- Ties the gear of a robot's wrist joint to the next link, and turns in the joint's main bearing. 3,000 a year.
- Heights from the face under the bearing's inner ring, positive toward the gear; angles from the link's dowel.
- Bearing: 40 mm bore, 0 to +10. A retaining ring fills its bore from +6.4, held by six M2.5 x 18 screws on a 34.4 circle from 30°, tips at +11.5.
- Gear's spacer: stands at +6; six M4 x 22 screws, tips at +20, and two 4 mm dowels (0°, 180°) share eight places on a 20 circle. Dowels end at +2.1.
- Hollow shaft: 12 mm, bore 10, end at 0, pressed in.
- Lip seal on 50 mm, −4.5 to −0.5.
- Link: 64 H7 socket, mouth −5, floor −13, 1 mm O-ring in its corner; 3 mm dowel at 28.5 radius; six M4 cone-point screws at −9, from 30°.
- Torque 54 N m, tilting 50 N m.

Four diameters on one axis do most of the work, so the flange is turned from C45 and then drilled. From the link inward they are a 63.98 mm spigot, a 50 mm track for the lip seal, a 40 mm hub in the bearing and a 12 mm bore for the shaft. The hub stops at +6, 0.4 mm short of the retaining ring, which can then press on the bearing alone.

All screw heads sit inside, in two steps: a 44 mm hollow up to −6.5 for the M2.5 screws, and a 29 mm recess up to −2 for the M4. The 40 mm hub with its 12 mm bore would see only about 8 MPa at 50 N m, before the screw holes. The smallest section is the 3.4 mm neck between the corner of the 44 mm hollow and the foot of the 50 mm track. It would see about 10 MPa, and at most about 130 MPa more where a pull at the spigot's skin, 8.5 mm further out, bends it. C45 yields above 300 MPa.

The spigot ends on the socket's floor, where its 1.4 mm chamfer squeezes the O-ring. The six conical seats lie 0.2 mm nearer the bearing than the screws, so tightening pulls the flange home. The dowel holes are 4.02 mm, because the dowels arrive already pressed into the spacer.

The part in build123d (millimetres):

```python
"""Wrist output flange. Its z = 0 lies 2 mm from the face under the bearing's inner ring, toward the link; z points toward the gear."""

from functools import cache
from build123d import *

SEAM = 3  # from a drive's datum to the face of the link on its output
CLEARANCE = {2: 2.4, 2.5: 2.9, 3: 3.4, 4: 4.5, 5: 5.5, 6: 6.6, 8: 9}
LEAD_IN = 0.5
FIT_PLAY = 0.02
PILOT_PLAY = 0.07
DOWEL_PLAY = 0.02
CRUSH = 1.4
CLAMP_GAP = 0.4  # under clamp ring and retainer, which bear on the output bearing's rings alone; those are sold up to 0.1 under their width
POINT_SUNK, POINT_OFFSET = 0.3, 0.2  # a link screw's cone lies this far under its spigot's face; its seat lies this much nearer the shoulder
POINT_PILOT, POINT_ROOM = 2, 1  # the hole in the middle of that seat, and how far it goes past the cone's apex
LINING_T = 0.5
PRESSURE_T = 0.8
PRESSURE_TRAVEL = 2 * LINING_T  # the shaft's flats run on under the washer, which so follows the linings as they wear
WAVE_GAP = 1.6
NUT_PITCH = 0.5
NUT_TRAVEL = 0.7
DISC_ROOM = 1.5
STANDOFF = 6
BOARD_T = 1.6
READ_HEAD = (4, 5, 1.6)
READ_GAP = 0.8


class Drive:
    """One size of joint drive: the arm's (J1 to J3) or the wrist's (J4 to J6). In the shoulder's two housings the arm's has a longer motor, which lifts all behind it.
    Heights run along its axis, from a datum just inside the housing's output end toward the cap. Screws are (diameter, length)."""

    def __init__(s, name, longer=0):
        def pick(arm, wrist):
            return arm if name == "Arm" else wrist

        s.name, s.motor_name, s.longer = name, "Shoulder" if longer else name, longer
        # Link joint: a spigot in a socket, with an O-ring and a dowel that clocks it and takes torque. Six flush cone-point screws bear on the far flanks of their seats,
        # and so draw it home with 17 or 11 kN: it gapes at 360 or 160 N m, twice the drive's peak or more
        s.spigot_d, s.spigot_l = pick((90, 10), (64, 8))
        s.spigot_play, s.spigot_edge = FIT_PLAY, CRUSH
        s.link_d, s.link_n, s.link_z = pick(5, 4), 6, -s.spigot_l / 2
        s.pin, s.pin_r = pick(((4, 10), 40.5), ((3, 8), 28.5))
        s.tube_bore = pick(72, 50)
        s.pocket_d, s.pocket_x = s.spigot_d - 7, pick(35, 25)  # the neck's hollow, and how near it comes to the joint's axis
        # Output bearing with an O-ring round it, clamp ring and lip seal
        s.roller = pick((60, 90, 13), (40, 65, 10))  # bore, outside, width
        s.roller_pitch, s.roller_d = pick((74.2, 4.9), (52, 3.8))
        s.roller_z = pick(3, 2)
        s.roller_top = s.roller_z + s.roller[2]
        s.gland_z = s.roller_top - 3
        s.hub_top = s.roller_top - pick(6, 4)  # flange and retainer share the bearing's bore
        s.clamp_d, s.clamp_z = pick(106, 77), -SEAM + 0.5
        s.clamp_screw, s.clamp_n, s.clamp_r = pick(((3, 8), 12, 49), ((2.5, 8), 8, 35.2))
        s.clamp_seat = s.clamp_z + s.clamp_screw[0] + 0.2
        s.clamp_floor = s.roller_z + CLAMP_GAP
        s.seal = pick((70, 78, 5), (50, 58, 4))
        # Output flange, with a recess for the heads of the cup's screws, and its hollow shaft
        s.flange_z = -SEAM - s.spigot_l
        s.hollow_d, s.hollow_z = pick((60, -5), (44, -4.5))
        s.recess_d, s.recess_z = pick(42, 29), 0
        s.shaft_d, s.shaft_bore, s.shaft_z = pick((20, 16, 2), (12, 10, 2))
        s.liner_wall = pick(1, 0.8)
        s.retainer_d, s.retainer_t = pick((67, 2.8), (48, 2.2))
        s.retainer_screw, s.retainer_n, s.retainer_r = pick(((4, 22), 8, 25.5), ((2.5, 18), 6, 17.2))
        s.retainer_z, s.retainer_top = s.hub_top + CLAMP_GAP, s.roller_top + s.retainer_t
        # Strain wave gear, cup set of size 25 or 17; two places on the cup's screw circle take hardened dowels
        s.gear_size, s.gear_d, s.gear_w, s.gear_pitch = pick((25, 85, 10, 63.5), (17, 60, 6.5, 43.2))
        s.cup_z = s.retainer_top + CLAMP_GAP
        s.gear_z = s.cup_z + pick(21.8, 21.4)
        s.boss_d, s.boss_t, s.washer_t = pick((40, 5.5, 5), (28, 3.5, 4))
        s.washer_z = s.cup_z + s.boss_t
        s.cup_screw, s.cup_n, s.cup_r = pick(((5, 30), 8, 15), ((4, 22), 6, 10))
        s.cup_pin = pick((5, 26), (4, 18))
        s.cup_pin_z = s.washer_z + s.washer_t - s.cup_pin[1]
        s.gear_screw, s.gear_n, s.gear_r = pick(((4, 18), 12, 37.5), ((3, 12), 8, 27))
        s.web_z = s.gear_z + s.gear_w
        s.relief_d, s.relief = pick((66, 1.5), (46, 0.8))  # the web stands clear of cup and cam
        s.cam_screw, s.cam_n, s.cam_r = pick(((3, 14), 4, 14.2), ((2.5, 10), 4, 9.7))
        s.cam_top = s.web_z - 0.3
        # Rotor shaft and its bearings
        s.rotor_z, s.rotor_bore = s.cam_top - 2, pick(22, 13.5)
        s.ball = pick((35, 44, 5), (25, 32, 4))
        s.lip_d = s.ball[1] - 2  # shoulder for a bearing's outer ring
        s.front_z = s.web_z + pick(3, 2.5)
        s.web_top = s.front_z + s.ball[2]
        s.pilot, s.inner_seal = pick(((20, 27, 4), (20, 26, 4)), ((12, 18, 4), (12, 16, 3)))  # bearing and lip seal between rotor shaft and output shaft
        # Frameless motor
        s.motor_d, s.stack, s.overhang, s.motor_rim = pick((85, 13 + longer, 5.5, 2.2), (60, 10, 4.5, 1.8))
        s.gap_d, s.magnet_bore = pick((63, 51), (43, 33))
        s.stack_z = s.web_top + 1 + s.overhang
        s.magnet_z, s.magnet_l = s.stack_z - 2, s.stack + 4
        s.winding_top = s.stack_z + s.stack + s.overhang
        s.winding_r = pick(36.5, 27.2)
        # Pin brake. Its disc is a 5.5 g or 2 g ring with tapered spokes; the larger is waisted between them, so that ring and spoke spring together as they meet the pin.
        # At 3000 rpm either sees 900 to 1200 MPa, of its steel's 1400. It then slips
        s.skirt_z = s.winding_top + 1
        s.disc_t, s.disc_bore, s.disc_play = pick((1.5, 38, 0.6), (1, 28, 0.25))
        s.disc_waist, s.disc_root, s.disc_tip, s.brake_r = pick((21.5, 24, 32.5, 31.5), (16.5, 16.5, 24, 23.1))  # radii
        s.spoke_n, s.spoke_w, s.spoke_tip, s.spoke_fillet = pick((3, 6.5, 2, 5), (4, 3.2, 2.2, 3.5))
        s.clutch_z = s.winding_top + pick(0.5, 1)
        s.disc_z = s.clutch_z + LINING_T
        s.disc_top = s.disc_z + s.disc_t
        s.lining_d, s.pressure_d, s.pressure_z = pick(47, 33), pick(47, 35), s.disc_top + LINING_T
        s.flat_z = s.pressure_z - PRESSURE_TRAVEL
        s.wave_t, s.wave_force = pick((0.5, 190), (0.25, 46))
        s.nut_z = s.pressure_z + PRESSURE_T + WAVE_GAP
        s.nut_thread_z = s.nut_z - NUT_TRAVEL - NUT_PITCH
        # Rear bearing seat, encoders and board
        s.room_d = pick(96, 71)
        s.seat_z = s.disc_top + DISC_ROOM
        s.seat_t = pick(11, 9.5)
        s.seat_top = s.seat_z + s.seat_t
        s.rear_z = s.seat_top - 1.2 - s.ball[2]
        s.seat_r, s.seat_hollow, s.skirt_bore = pick((45.2, 54, 67), (32.7, 39, 49.6))
        s.notch_x, s.notch_w = pick((35, 22), (26, 16))  # ways for the wires from the neck and from the motor
        s.board_z = s.seat_top + STANDOFF
        s.code_seat, s.code_z, s.code_top = s.seat_top - 1, s.seat_top + 0.5, s.board_z - READ_HEAD[2] - READ_GAP
        s.code_bore, s.code_d, s.code_thread = *pick((32, 46), (22, 32)), 3.5
        s.rotor_top, s.shaft_top = s.code_top - 1.8, s.code_top - 1
        s.pilot_z = s.rotor_top - 4 - s.pilot[2]
        s.board_d, s.board_hole, s.standoff_r = pick((90, 14, 40), (67, 9, 29.5))
        s.board_top = s.board_z + BOARD_T
        s.pad, s.pad_r = pick(((17, 28), 33), ((13, 24), 24))
        s.wire, s.wire_bend, s.plug = pick((2.4, 7.5, (3.5, 22, 7)), (1.8, 5.6, (2.5, 16, 6)))
        s.shaft_plug_r, s.riser = pick((18, 42.5), (14, 30.5))  # mouth of the shaft's plug; where the wires from the neck pass the board
        s.window_low = s.winding_top - pick(1, 4)
        # Cap and trim ring
        s.cap_d, s.cap_h, s.face_d = pick((107, 7, 92), (75, 8.5, 60))
        s.hook_z = pick(-14, -11)  # the edge that the hooks catch, from the middle of the rim
        s.hook_rib_z = s.hook_z + pick(3, 6)  # their ribs begin over the board
        # At the joint: the gear's rated torque, and what the bridge's peak current gives through it at 75 % efficiency. Motor and bridge: what they give without rest
        s.rated, s.peak = pick((87, 180), (24, 54))
        s.motor_torque, s.bridge_amps = pick((2.4 if longer else 1.4, 15), (0.5, 5.5))


WRIST = Drive("Wrist")
FOOT_SCREW, FOOT_SCREW_N, FOOT_SCREW_R = (4, 12), 10, 38
DOWN = (Align.CENTER, Align.CENTER, Align.MAX)
FLIP = Rot(180, 0, 0)


def outline(corners):
    """The points of a half section from its corners (radius, height); a third number chamfers that corner."""
    points = []
    for before, corner, after in zip(corners[-1:] + corners[:-1], corners, corners[1:] + corners[:1]):
        here = Vector(*corner[:2])
        if len(corner) == 2:
            points.append(here)
        else:
            points += [here + (Vector(*other[:2]) - here).normalized() * corner[2] for other in (before, after)]
    return [(p.X, p.Y) for p in points]


def half_section(corners):
    with BuildSketch(Plane.XZ) as section:
        Polygon(*outline(corners), align=None)
    return section.sketch


def circle_of(r, n, z=0, start=0, up=True):
    """Places on a bolt circle; their z points out of the work, up or down."""
    return [Rot(0, 0, start + 360 * k / n) * Pos(r, 0, z) * (Location() if up else FLIP) for k in range(n)]


def spokes(r, n, z, start=0):
    """Places round a cylinder; their z points outward."""
    return [Rot(0, 0, start + 360 * k / n) * Pos(r, 0, z) * Rot(0, 90, 0) for k in range(n)]


def drilled(places, d, depth, above=0):
    with Locations(*[place * Pos(0, 0, above) for place in places]):
        Cylinder(d / 2, depth + above, align=DOWN, mode=Mode.SUBTRACT)


def link_screws(s, r, lift=0):
    """The radial screws of a link joint, at this radius, in its socket's frame."""
    return spokes(r, s.link_n, s.link_z + lift, 180 / s.link_n)


def link_seats(s):
    return link_screws(s, s.spigot_d / 2, POINT_OFFSET)


def seat_radius(s):
    """Of a 90 degree seat at its mouth, and so its depth too."""
    return s.link_d / 2 + POINT_SUNK + POINT_OFFSET


def link_pin(s):
    return Pos(s.pin_r, 0, -s.spigot_l)


def spigot_holes(s, at):
    """Seats for the points of the link screws, and for the dowel."""
    r, pilot = seat_radius(s), POINT_PILOT / 2
    with Locations(*[at * place for place in link_seats(s)]):
        Cone(pilot, r, r - pilot, align=DOWN, mode=Mode.SUBTRACT)
        Cylinder(pilot, r + POINT_ROOM, align=DOWN, mode=Mode.SUBTRACT)
    drilled([at * link_pin(s) * FLIP], s.pin[0], s.pin[1] / 2)


def foot_screws(z, turn=90):
    return circle_of(FOOT_SCREW_R, FOOT_SCREW_N, z, 180 / FOOT_SCREW_N - turn, up=False)


def cup_places(s, z, up, pins):
    count = s.cup_n + 2
    return [place for k, place in enumerate(circle_of(s.cup_r, count, z, up=up)) if (2 * k % count == 0) == pins]


def cup_screws(s, z, up=True):
    return cup_places(s, z, up, pins=False)


def cup_pins(s, z):
    return cup_places(s, z, True, pins=True)


def retainer_screws(s, z, up=True):
    return circle_of(s.retainer_r, s.retainer_n, z, 180 / s.retainer_n, up)


def flange_section(s, on_foot):
    """Spigot for the next link, track of the lip seal, and hub in the output bearing. In the foot the spigot only centres, as screws draw its face down."""
    spigot, seal, hub, bore = (s.spigot_d - (PILOT_PLAY if on_foot else s.spigot_play)) / 2, s.seal[0] / 2, s.roller[0] / 2, s.shaft_d / 2
    throat, recess = s.shaft_bore / 2, s.recess_d / 2
    return [(throat, s.recess_z), (recess, s.recess_z), (recess, s.hollow_z, LEAD_IN), (s.hollow_d / 2, s.hollow_z), (s.hollow_d / 2, s.flange_z, LEAD_IN),
            (spigot, s.flange_z, s.spigot_edge), (spigot, -SEAM, 0.3), (seal, -SEAM), (seal, s.roller_z, 0.8), (hub, s.roller_z), (hub, s.hub_top, LEAD_IN),
            (bore, s.hub_top, LEAD_IN), (bore, s.shaft_z), (throat, s.shaft_z)]


def cup_pin_depth(s):
    return s.hub_top - s.cup_pin_z + 0.5


@cache
def output_flange(s, on_foot=False):
    with BuildPart() as part:
        revolve(half_section(flange_section(s, on_foot)), Axis.Z)
        drilled(cup_screws(s, s.hub_top), CLEARANCE[s.cup_screw[0]], s.hub_top - s.recess_z)
        drilled(cup_pins(s, s.hub_top), s.cup_pin[0] + DOWEL_PLAY, cup_pin_depth(s))
        drilled(retainer_screws(s, s.hub_top), CLEARANCE[s.retainer_screw[0]], s.hub_top - s.hollow_z)
        if on_foot:
            drilled(foot_screws(s.flange_z, 0), FOOT_SCREW[0], s.spigot_l)
            drilled([Pos(0, 0, -SEAM) * link_pin(s) * FLIP], s.pin[0], s.pin[1] / 2)
        else:
            spigot_holes(s, Pos(0, 0, -SEAM))
    return part.part


result = output_flange(WRIST)
```
